Design the small gear on the motor of a toy robot. Distances run along the shaft from the motor's front face.

- Shaft: plain, 2.0 mm, ending at 10 mm. A mounting plate covers the first 2.55 mm.
- Mating gear: 50 teeth, module 0.5, 20 degrees, with long tips of 1.2 modules, at 15.2 mm centres. Ratio 5 to 1.
- That gear's 1.5 mm face sits nominally from 9.0 to 10.5 mm. A child places it by hand, so it may end up 1 mm nearer the motor or 4 mm farther away.
- Torque 3.5 N mm at stall; up to 12,500 rpm, dry.
- Pushed on by hand, no tools.
- Free room along the shaft line to 20 mm.
- 100,000 a year.

The gear may sit anywhere from 8.0 to 14.5 mm, well past the end of the shaft. I therefore make the teeth 8 mm long, from 7.5 to 15.5, and let them overhang. A 4 mm boss reaches back 3 mm toward the motor for more grip.

Ten teeth give the ratio. So few would be weak at the root, so they have a profile shift of +0.3 and come out 6.3 mm across. The flanks are relieved by 0.06 mm near the root for the gear's long tips. At stall a tooth carries 3.5 / 2.5 = 1.4 N, or about 14 MPa at its 0.67 mm root, fine for moulded acetal, which also runs dry.

Three crush ribs grip the shaft over 4.2 mm only, behind a 0.3 mm lead-in. Beyond that the bore is eased to more than 2.2 mm, so the push doesn't grow with the length of the part. A slight draft in the bore lets the core pin out.

CAD program (CadQuery, mm):

```python
"""Pinion. z = 0 is the motor end of the teeth, 7.5 mm from the motor's front face; +z points away from the motor."""

from math import acos, cos, degrees, pi, radians, sin, tan
import cadquery as cq

GRIP_BORE = 1.9
GRIP_ROOT_D = 2.05
GRIP_RIB_W = 0.2
GEAR_RIBS = 3
LEAD_IN = 0.3
MODULE, PRESSURE_ANGLE, ROOT_ROUND = 0.5, 20, 0.15
DEDENDUM = 1.5
PINION_UNDERCUT = 0.06
PINION_TEETH = 10
PINION_SHIFT = 0.3
PINION_L = 8
PINION_BOSS_D, PINION_BOSS_L, PINION_EASED_D, PINION_EASED_L, PINION_DRAFT = 4, 3, 2.35, 6.5, 0.6


def polar(r, angle):
    return r * cos(radians(angle)), r * sin(radians(angle))


def toothed_outline(teeth, shift=0.0, addendum=1.0, dedendum=1.25, thinning=0.0, undercut=0.0):
    """Involute teeth, the first on +X."""
    pitch_r = MODULE * teeth / 2
    base_r = pitch_r * cos(radians(PRESSURE_ANGLE))
    tip_r, root_r = pitch_r + MODULE * (addendum + shift), pitch_r - MODULE * (dedendum - shift)
    thickness = MODULE * (pi / 2 + 2 * shift * tan(radians(PRESSURE_ANGLE))) - thinning
    involute = lambda r: tan(acos(base_r / r)) - acos(base_r / r)
    half_angle = lambda r: degrees(thickness / 2 / pitch_r + involute(pitch_r) - involute(max(r, base_r)) - (undercut / r if r < base_r else 0))
    foot_r = root_r + ROOT_ROUND
    start_r = max(base_r, foot_r)
    middle_r = (start_r + tip_r) / 2
    outline = cq.Workplane("XY").moveTo(*polar(foot_r, -half_angle(foot_r)))
    for k in range(teeth):
        mid, step = 360 * k / teeth, 360 / teeth
        flank = lambda r, side: polar(r, mid + side * half_angle(r))
        if foot_r < base_r:
            outline = outline.lineTo(*flank(base_r, -1))
        outline = (
            outline.threePointArc(flank(middle_r, -1), flank(tip_r, -1))
            .threePointArc(polar(tip_r, mid), flank(tip_r, 1))
            .threePointArc(flank(middle_r, 1), flank(start_r, 1))
        )
        if foot_r < base_r:
            outline = outline.lineTo(*flank(foot_r, 1))
        outline = outline.threePointArc(polar(root_r, mid + step / 2), polar(foot_r, mid + step - half_angle(foot_r)))
    return outline.close()


def press_bore(bottom, top, ribs=GEAR_RIBS, draft=0.0):
    """The bore that grips a 2 mm shaft by its crush ribs, with a lead-in at each mouth. A long one widens upward between the ribs."""
    r = GRIP_BORE / 2
    base = cq.Workplane("XY", origin=(0, 0, bottom))
    grooves = base.circle(GRIP_ROOT_D / 2).extrude(top - bottom, taper=-draft)
    rib_bars = base.polarArray(r, 0, 360, ribs).rect(r, GRIP_RIB_W).extrude(top - bottom)
    core = (
        cq.Workplane("XZ")
        .polyline([(0, bottom), (r + LEAD_IN, bottom), (r, bottom + LEAD_IN), (r, top - LEAD_IN), (r + LEAD_IN, top), (0, top)])
        .close()
        .revolve(360, (0, 0, 0), (0, 1, 0))
    )
    return grooves.cut(rib_bars).union(core)


teeth = toothed_outline(PINION_TEETH, PINION_SHIFT, dedendum=DEDENDUM, undercut=PINION_UNDERCUT)
bore = press_bore(-PINION_BOSS_L, PINION_L, draft=PINION_DRAFT)
boss = cq.Workplane("XY").circle(PINION_BOSS_D / 2).extrude(-PINION_BOSS_L)
# the bore is eased beyond its grip
eased = cq.Workplane("XY", origin=(0, 0, PINION_L)).circle(PINION_EASED_D / 2).extrude(-PINION_EASED_L, taper=PINION_DRAFT)

result = teeth.extrude(PINION_L).union(boss).cut(eased).cut(bore)
```
